Please design the cross member at the bottom of a glue machine's welded steel cabinet frame. It runs front to back between two long rails whose facing sides are 1,167.6 mm apart; the rails are 40 mm high and 40 mm deep. Measure from its middle.

There are four places for it. In all four, a 0.8 mm floor sheet lies on top; in three, it has holes for M5 screws 450 mm either side of the middle. In the leftmost, a 1.2 mm side skin is screwed on with M5 at the middle and at 515 mm either side, at half height. In one place two posts stand on it, 325 mm ahead of the middle and 375 mm behind it, and each brings down up to 500 N; in another, two posts stand nearer its ends. The screws must come out again for service, with no access from behind. Indoors, some splashes of water-based glue. We need 240 a year.

Two posts with 500 N each bend the member with about 124 N m if its ends are taken as hinged. A 40 x 40 x 2 box tube in S235 sees about 35 MPa, far below its yield of 235, and its faces lie flush with the long rails.

It is sawn square to 1,167.6 mm, so it drops between the rails and is welded there, then powder coated with the frame.

A 2 mm wall holds only two and a half turns of M5, and nobody can reach a nut inside. So the holes are made for countersunk rivet nuts: 7 mm, sunk to 9 mm, which leaves the heads flush under the floor and the skin. Two lie in the top face and three in one side.

Every piece gets all five holes, though no place but the leftmost uses the side ones. One drilling jig and one part then serve all four places.

CAD program (CadQuery, mm):

```python
"""Floor bearer."""

import cadquery as cq

DEPTH = 1250
SHEET = 1.2
TUBE, TUBE_WALL, TUBE_R = 40, 2, 3
CROSS_L = DEPTH - 2 * (SHEET + TUBE)
SIDE_SCREWS, FLOOR_SCREWS = (-515, 0, 515), (-450, 450)  # along the tube, from its middle
RIVET_NUT_D = 7
RIVET_NUT_HEAD = 9


def nut_seats(part, face, points):
    """For countersunk M5 rivet nuts."""
    return part.copyWorkplane(face).pushPoints(points).cskHole(RIVET_NUT_D, RIVET_NUT_HEAD, 90, depth=TUBE_WALL)


HALF = TUBE / 2


def tube(width, length):
    bore = (
        cq.Workplane("XY")
        .box(length, width - 2 * TUBE_WALL, TUBE - 2 * TUBE_WALL)
        .edges("|X").fillet(TUBE_R - TUBE_WALL)
    )
    return cq.Workplane("XY").box(length, width, TUBE).edges("|X").fillet(TUBE_R).cut(bore)


result = tube(TUBE, CROSS_L)
result = nut_seats(result, cq.Workplane("XY", origin=(0, 0, HALF)), [(x, 0) for x in FLOOR_SCREWS])
result = nut_seats(result, cq.Workplane("ZX", origin=(0, HALF, 0)), [(0, x) for x in SIDE_SCREWS])
```
